The front shell of a robot's head frames its display and meets a rear shell, 2.2 mm thick, in an oval of 130 × 83.4 mm at z = 0 (z forward, y up from the oval's middle). A trim ring, 108.2 × 66.4 mm and centred at y 1.5, and the window that it frames, 104.2 × 62.4 mm over its flange, are taped on at z 27.7; behind them a foam gasket presses at z 25.9 round a lit oval of 95 × 54 mm centred at y 1.8, and the display's carrier is held by four 2 mm screws at x ±51.7, y 14.8 and -11.2, its ears' front faces at z 20.1 and the screw tips at z 24.1. The head nods 10° each way about an axis at y -22.5, z 0, over a neck of 18 mm radius, and must stop there by itself soon after; above y -39.9 the neck widens into a skirt, part of a ball of 25 mm radius round that axis, and a fixed collar of 25.6 mm radius surrounds it up to y -42.9; a hand pushes the face with 30 N, no screw may show, and 10,000 a year are needed.

Trim ring and window press on the same shelf as the display, from the opposite side, so that shelf settles the shell. It is 1.8 mm thick, from z 25.9 to 27.7, with an opening 0.2 mm larger all round than the lit oval. The trim ring lies in a recess that centres it and hides its edge.

Behind the shelf four bosses, 4.2 mm across, run back to z 20.1. Even if the rear shell takes none of a push on the face, it presses each boss onto the carrier with only about 30 / 4 = 7.5 N. The screws enter from behind and have 4 mm of thread.

ABS, 2.2 mm thick, suits a visible shell. Its edge carries a 1.2 mm lip that fits inside the rear shell. The neck opening crosses this edge, and its rim leans from the seam, so the core forms it without a slide. The same rim meets the neck about 4° past a forward nod and is the head's stop; the rear shell's half of the opening stops it the other way.

The model, in CadQuery:

```python
"""Head front."""

import math
import cadquery as cq

WALL = 2.2
DRAFT, PIN_DRAFT = 0.7, 0.55  # degrees: on bosses and ribs, and on long pins and walls
LIP_H = 1.2
LIP_PLAY = 0.1
PILOT = 1.6
BOSS = 4.2
PLAY = 0.2  # round a moulding that lies in another; on the diameter in running fits
SHUT_OFF, CREASE = 4, 0.15  # degrees at which a mould's halves meet; to lean so, an opening across a seam comes to a point of this height
GATE_W = 6
GATE_ROOM = 0.8
PITCH_Z = 130
HEAD_Z, HEAD_W, HEAD_H, HEAD_N, HEAD_EGG = 152.5, 130, 83.4, 2.03, 1.7
FACE_Z, FACE_Y, WINDOW_Y = 29.5, 1.5, 1.8
BEZEL_W = 108.4
BEZEL_H = 66.6
BEZEL_N = 2.3
LEDGE_FRONT, LEDGE_BACK = 27.7, 25.9
THROAT_X, THROAT_Y, THROAT_N = 19.2, 22, 2.15  # opening for the neck
SCREEN_W, SCREEN_H, SCREEN_N = 95, 54, 2.7
LCD_T = 2
FOAM_SET = 1
LCD_FRONT = LEDGE_BACK - FOAM_SET
CARRIER_FRONT = LCD_FRONT - LCD_T - FOAM_SET
CARRIER_T = 1.8
EAR_AT = (51.7, 13)
EAR_Z = CARRIER_FRONT - CARRIER_T


def corners(x, y):
    return [(x, y), (-x, y), (-x, -y), (x, -y)]


def across(middle, width):
    return middle - width / 2, middle + width / 2


def polar(r, angle):
    return r * math.cos(math.radians(angle)), r * math.sin(math.radians(angle))


EARS = [(x, WINDOW_Y + y) for x, y in corners(*EAR_AT)]


def post(x, y, z0, z1, d, draft):
    """A pin, boss or hole of diameter d at its start; it widens toward its end by the draft."""
    height = z1 - z0
    return cq.Solid.makeCone(d / 2, d / 2 + height * math.tan(math.radians(draft)), height, cq.Vector(x, y, z0))


def cored(x, y, z, depth, d):
    """A screw's hole from its mouth at z, where its pin is drawn out."""
    return post(x, y, z - 1, z + depth, d + 6 * math.tan(math.radians(PIN_DRAFT)), -PIN_DRAFT)


def block(xs, ys, zs):
    (x0, x1), (y0, y1), (z0, z1) = xs, ys, zs
    return cq.Workplane(origin=(x0, y0, z0)).box(x1 - x0, y1 - y0, z1 - z0, centered=False)


def oval_point(angle, rx, ry, n, cy=0, egg=0):
    c, s = polar(1, angle)
    k = (abs(c) ** n + abs(s) ** n) ** (-1 / n)
    return rx * k * c, cy + ry * k * s - egg * (1 - (k * s) ** 2)


def loop(points):
    return cq.Wire.assembleEdges([cq.Edge.makeSpline(points, periodic=True, parameters=list(range(len(points) + 1)))])


def oval(z, *size):
    """A closed outline at z: half sizes rx and ry, fullness n (2 is an ellipse), middle at y = cy, widest line egg below it."""
    count = 48 if size[2] > 3 or size[0] > 50 else 24
    return loop([cq.Vector(*oval_point(45 + 360 * k / count, *size), z) for k in range(count)])


def creased(z, *size):
    """An oval for an opening across a seam at x = 0: at its top and bottom it leans from the seam."""
    halves = []
    c, s = polar(1, SHUT_OFF)
    for way in (1, -1):
        points = [cq.Vector(*oval_point(90 - way * 15 * k, *size), z) for k in range(13)]
        points[0], points[-1] = points[0] + cq.Vector(0, CREASE, 0), points[-1] - cq.Vector(0, CREASE, 0)
        tangents = [
            cq.Vector(way * c, -s, 0) * (points[1] - points[0]).Length,
            cq.Vector(-way * c, -s, 0) * (points[-1] - points[-2]).Length,
        ]
        halves.append(cq.Edge.makeSpline(points, tangents=tangents, parameters=list(range(13)), scale=False))
    return cq.Wire.assembleEdges(halves)


def inset(row, by, z=None):
    return (row[0] if z is None else z, row[1] - by, row[2] - by, *row[3:])


def prism(row, z0, z1, by=0.0):
    return cq.Solid.extrudeLinear(oval(*inset(row, by, z0)), [], cq.Vector(0, 0, z1 - z0))


def skin(rows, wall=0.0):
    """A smooth body through rows (z, rx, ry, n, cy, egg), or the room a wall inside it; the first row, on a seam, keeps its level."""
    sections, up = [], math.copysign(1, rows[-1][0] - rows[0][0])
    for k, row in enumerate(rows):
        a, b = rows[max(k - 1, 0)], rows[min(k + 1, len(rows) - 1)]
        leans = [math.atan2(a[i] - b[i], abs(b[0] - a[0])) * bool(k) for i in (1, 2)]
        drop = wall * math.sin(sum(leans) / 2)
        ins = [wall * math.cos(t) + (wall * math.sin(t) - drop) * math.sin(t) / max(math.cos(t), 0.3) for t in leans]
        sections.append(oval(row[0] - up * drop, row[1] - ins[0], row[2] - ins[1], *row[3:]))
    return cq.Solid.makeLoft(sections)


def quarter(last, count):
    """Steps (rise, tuck) from 0 to 1 along an elliptic arc that ends at the angle last and starts with a degree of draft."""
    steps = [polar(1, 1.5 + (last - 1.5) * k / count) for k in range(count + 1)]
    (c0, s0), (c1, s1) = steps[0], steps[-1]
    return [((s - s0) / (s1 - s0), (c0 - c) / (c0 - c1)) for c, s in steps]


def tongue(row, way, wall=WALL):
    """The inner half of a seam's lap, and the room inside it."""
    z = row[0]
    return prism(row, z - way * 0.3, z + way * LIP_H, (wall + LIP_PLAY) / 2), prism(row, z - way * 0.4, z + way * 2 * LIP_H, wall - 0.08)


def gate_room(row, z0, z1, more=0.0, land=0.8):
    """The inner part of a seam at its left end, where a shell's gate lies."""
    _, rx, _, _, cy, egg = row
    return block((rx - 6, rx - land), across(cy - egg, GATE_W + more), (z0, z1))


HEAD_SEAM = (0, HEAD_W / 2, HEAD_H / 2, HEAD_N, 0, HEAD_EGG)
BEZEL_ROW = (FACE_Z, BEZEL_W / 2, BEZEL_H / 2, BEZEL_N, FACE_Y, 0)
SCREEN_ROW = (LCD_FRONT, SCREEN_W / 2, SCREEN_H / 2, SCREEN_N, WINDOW_Y, 0)


def between(a, b, share, z):
    return (z, *(u + (v - u) * share for u, v in zip(a[1:], b[1:])))


FRONT_ROWS = [between(HEAD_SEAM, inset(BEZEL_ROW, -0.5), 0.12 * rise + 0.88 * tuck**1.55, FACE_Z * rise) for rise, tuck in quarter(62, 9)]


def throat():
    """The opening in which the neck and its skirt swing; its rim stops the head on the collar and the neck, about 4 degrees past a forward nod."""
    pivot = cq.Plane(origin=(0, PITCH_Z - HEAD_Z, 0), xDir=(0, 0, 1), normal=(0, -1, 0))
    rings = [creased(depth, THROAT_Y + dy, THROAT_X + dx, THROAT_N).moved(cq.Location(pivot)) for depth, dx, dy in ((22, -2.8, -0.6), (10, 5.4, 1.4))]
    return cq.Solid.makeLoft(rings, True)


lip, lip_room = tongue(HEAD_SEAM, -1)
room = (
    cq.Workplane(obj=skin(FRONT_ROWS, WALL))
    .intersect(block((-70, 70), (-50, 50), (-1, LEDGE_BACK)))
    .faces(">Z")
    .edges()
    .fillet(WALL / 2)
)
front = cq.Workplane(obj=skin(FRONT_ROWS)).union(lip).cut(room).cut(lip_room)
for x, y in EARS:
    front = front.union(post(x, y, EAR_Z, LEDGE_BACK + 0.5, BOSS, DRAFT)).cut(cored(x, y, EAR_Z, 5, PILOT))
front = (
    front.cut(prism(BEZEL_ROW, LEDGE_FRONT, FACE_Z + 1, -PLAY / 2))
    .cut(prism(SCREEN_ROW, LEDGE_BACK - 1, FACE_Z, -PLAY))
    .cut(gate_room(HEAD_SEAM, -2 * LIP_H, GATE_ROOM, 0.8))
    .cut(gate_room(BEZEL_ROW, LEDGE_FRONT - 0.7, FACE_Z, 0, 0.2))
    .cut(throat())
)

result = front
```
